The free-running wheel at one end of a robot's track is built from two equal discs, and 12,000 a year are needed. Each disc holds a flanged ball bearing on its axis, 7 mm outside and 2.5 mm wide with an 8.2 x 0.6 mm flange on the wheel's outer face, and is tied to its twin by three M3 screws on an 8.5 mm radius. Links of 8 mm pitch lie on the rim with their inner faces 1.2 mm inside the hinge line, and their hinges must run at a radius of 25.57 mm, as on the drive sprocket; the track can press with 26 N, at worst on one disc, on dry floors indoors.

The rim sets the track's radius. Halfway along a link the hinge line is 25.57 x cos 9° = 25.26 mm from the axis. Less the 1.2 mm below it, that gives a rim of 48.1 mm diameter.

The disc is stamped from 2 mm aluminium 5052. That is just enough for the 1.9 mm of bearing behind the flange, and 26 N on the seat is only about 2 MPa.

A punched hole is too rough for a bearing, so the seat is reamed to 6.99 mm for a light press.  A 0.2 mm chamfer on one face starts the bearing, and its flange stops it there. The screw holes are 3.1 mm. Three curved windows take out weight between the hub and the rim.

CAD program (OpenSCAD, mm):

```openscad
// Idler disc. The bearing is pressed in from the upper face.

$fn = 192;

PITCH = 8;
SHOE = 1.2;
SHEET = 2;
TEETH = 20;
PITCH_R = PITCH / 2 / sin(180 / TEETH);
IDLER_D = round(20 * (PITCH_R * cos(180 / TEETH) - SHOE)) / 10;  // its rim carries the links' shoes at the sprocket's pitch radius
SPOKES = 3;
WINDOW_RADII = [11.5, 19.5];
WINDOW_ANGLE = 64;
WINDOW_CORNER = 1;
INDEX_D = 3;
INDEX_R = 18;
IDLER_SCREW_R = 8.5;
DISC_HOLE_D = 3.1;  // close on the M3 screws, which keep the wheel's two discs in line within 0.25
MOUTH = 0.2;
SEAT_D = 6.99;  // N7, a light press on the outer ring; the flanges hold the wheel sideways

ARC_STEPS = 32;
eps = 0.01;

function polar(r, angle) = [r * cos(angle), r * sin(angle)];

function arc(r, from, to) =
    [for (i = [0 : ARC_STEPS]) polar(r, from + (to - from) * i / ARC_STEPS)];

// A piece of a ring, centred on the direction middle.
module sector(inner, outer, middle, angle) {
    a = middle - angle / 2;
    b = middle + angle / 2;
    polygon(concat(arc(outer, a, b), arc(inner, b, a)));
}

module disc_windows() {
    offset(r = WINDOW_CORNER) offset(delta = -WINDOW_CORNER)
        for (k = [0 : SPOKES - 1])
            sector(WINDOW_RADII[0], WINDOW_RADII[1], (k + 0.5) * 360 / SPOKES, WINDOW_ANGLE);
}

module disc(outline_d, centre_d, screw_r) {
    linear_extrude(SHEET)
        difference() {
            circle(d = outline_d);
            circle(d = centre_d);
            disc_windows();
            for (k = [0 : SPOKES - 1])
                translate(polar(screw_r, k * 360 / SPOKES)) circle(d = DISC_HOLE_D);
            translate([INDEX_R, 0]) circle(d = INDEX_D);
        }
}

difference() {
    disc(IDLER_D, SEAT_D, IDLER_SCREW_R);
    // chamfered mouth of the bearing seat
    translate([0, 0, SHEET - MOUTH - eps])
        cylinder(h = MOUTH + 2 * eps, r1 = SEAT_D / 2 - eps, r2 = SEAT_D / 2 + MOUTH + eps);
}
```
